Rinse water from a boat's sampler runs down a drain and leaves below the deck through this last piece. Heights are from the keel. It plugs upward into a push-fit elbow for 10 mm pipe, whose mouth is at 62 mm and whose inner stop is at 78 mm; the elbow's passage is 7 mm wide. The loaded boat floats at 48 mm. The water, about 5 mL a second, should leave close to the surface without splashing, but the outlet must stay clear of still water so that the drain empties. One goes into each of five boats a year.

The outlet should sit just above 48 mm, so I put it at 50 mm. From the elbow's stop at 78 mm that makes the pipe 28 mm long: 16 mm lie in the fitting and 12 mm show below it. The 2 mm over the waterline is small, and ripples will reach the mouth, but the drain empties between them.

Standard 10 by 7 mm HDPE pipe fits the collet and carries on the elbow's 7 mm passage without a step. Running full, its 38 mm² would pass 5 mL/s at only 0.13 m/s, so the bore is ample. The falling water won't fill it, though: from the elbow's axis at 85 mm it drops 35 mm and can leave at up to 0.8 m/s. With the mouth 2 mm over the surface, it has hardly any free fall in which to break up and splash.

The piece is sawn square from the length. A square end seats on the stop. Both ends are then deburred, and the upper one's sharp outer edge is taken off, or it could cut the elbow's O-ring on the way in. Nothing else needs shaping.

CAD program (CadQuery, mm):

```python
"""Drain tail. It stands as fitted; the origin is in the middle of its lower end, 50 mm above the keel."""

import cadquery as cq

DECK_Z = 116
SPOUT_L = 24
PIPE_D, PIPE_ID = 10, 7  # push-fit pipe
ELBOW_STOP = 7
DRAIN_END = (15, 335, 50)  # just above the loaded waterline
DRAIN_Z = DECK_Z - SPOUT_L - ELBOW_STOP
DRAIN_TAIL_L = DRAIN_Z - ELBOW_STOP - DRAIN_END[2]

result = (
    cq.Workplane("XY")
    .circle(PIPE_D / 2)
    .circle(PIPE_ID / 2)
    .extrude(DRAIN_TAIL_L)
)
```
